- Holds a gearmotor beside its chain and lets the chain be set once, at assembly.
- Datum: the motor's axis; x towards the driven wheel, y up.
- Gearmotor: face 62 across, centring boss 38 across and 2 high, four M5 threads on a 52 mm circle at 45°.
- Three steel posts at (41.2, 1), (−36.9, −17) and (−22.9, −33). Each has a 12 mm shoulder and a spigot 8.5 across and 3 high; an M6 flange bolt, 14.2 across, goes in from the motor's side.
- The chain runs on the posts' side. Its middle is 8 mm from the shoulders, and it is 13.5 wide.
- Setting travel: 3 mm along x.
- Room: 53 mm towards −x.
- Load: chain pull up to 2 kN, motor torque up to 50 N m.
- Outdoors, under a cover. 2,000 a year.

The chain passes only 1.25 mm from the plate, so nothing may stand out on that side. The gearbox screws are countersunk there. An M5 head sinks 2.85 mm, which 4 mm of S355 takes. That thickness is also 1 mm more than the posts' spigots, so the bolts clamp the plate and not the spigots.

The outline is laser-cut: a disc of 33 mm radius behind the gearbox, joined to 9 mm lobes round the three posts. The disc leaves 1.4 mm outside the countersinks. A 38.2 mm hole centres the motor's boss.

Each spigot stands in a slot 8.7 wide with 3 mm of travel along x. The slots guide the motor while the chain is drawn tight; then friction under the three bolts holds it. The chain pulls about 10 mm off the plate's middle, a tilting moment of 20 N m, and the posts, 78 mm apart along x, resist it easily. The plate is tumbled and zinc plated.

The part in OpenSCAD (millimetres):

```openscad
// Motor plate A.

$fn = 96;

CLEAR_5 = 5.5;  // ISO 273 clearance hole
SINK = 2.24;  // ISO 10642 head, in thread diameters
AXLE_Z = 75;
TOOTH_PITCH = 12.5;
RUN_TEETH = 31;
AXLE_Y = RUN_TEETH * TOOTH_PITCH / 2;
LEAD_Z = 90;
CHAIN_C = 140.7;
MOTOR_Z = LEAD_Z - AXLE_Z;
MOTOR_Y = AXLE_Y - sqrt(pow(CHAIN_C, 2) - pow(MOTOR_Z, 2));
POST_SPIGOT_D = 8.5;
PLATE_T = 4;
POSTS = [[95, 16], [17, -2], [31, -18]];  // from the track's middle at axle height; further down they are taken from the motor's axis
PLATE_R = 33;
PLATE_LOBE = 9;
CHAIN_TRAVEL = 3;
MOTOR_BOSS_D = 38;
MOTOR_PCD = 52;
eps = 0.01;

function polar(radius, angle) = [radius * cos(angle), radius * sin(angle)];

MOTOR_SCREWS = [for (k = [0:3]) polar(MOTOR_PCD / 2, 45 + 90 * k)];
hand = 1;

posts = [for (p = POSTS) [hand * (p[0] - MOTOR_Y), p[1] - MOTOR_Z]];

module slot(travel, d) {
    hull()
        for (x = [-travel / 2, travel / 2])
            translate([x, 0]) circle(d = d);
}

module countersunk_hole(r, sink_r) {
    translate([0, 0, -eps]) {
        cylinder(r = r, h = PLATE_T + 2 * eps);
        cylinder(r1 = sink_r + eps, r2 = r, h = sink_r - r + eps);
    }
}

difference() {
    linear_extrude(PLATE_T)
        difference() {
            union() {
                offset(r = PLATE_LOBE) polygon(posts);
                circle(PLATE_R, $fn = 192);
            }
            for (p = posts)
                translate(p) slot(CHAIN_TRAVEL, POST_SPIGOT_D + 0.2);
            circle(MOTOR_BOSS_D / 2 + 0.1);
        }
    for (p = MOTOR_SCREWS)
        translate(p) countersunk_hole(CLEAR_5 / 2, 5 * SINK / 2);
}
```
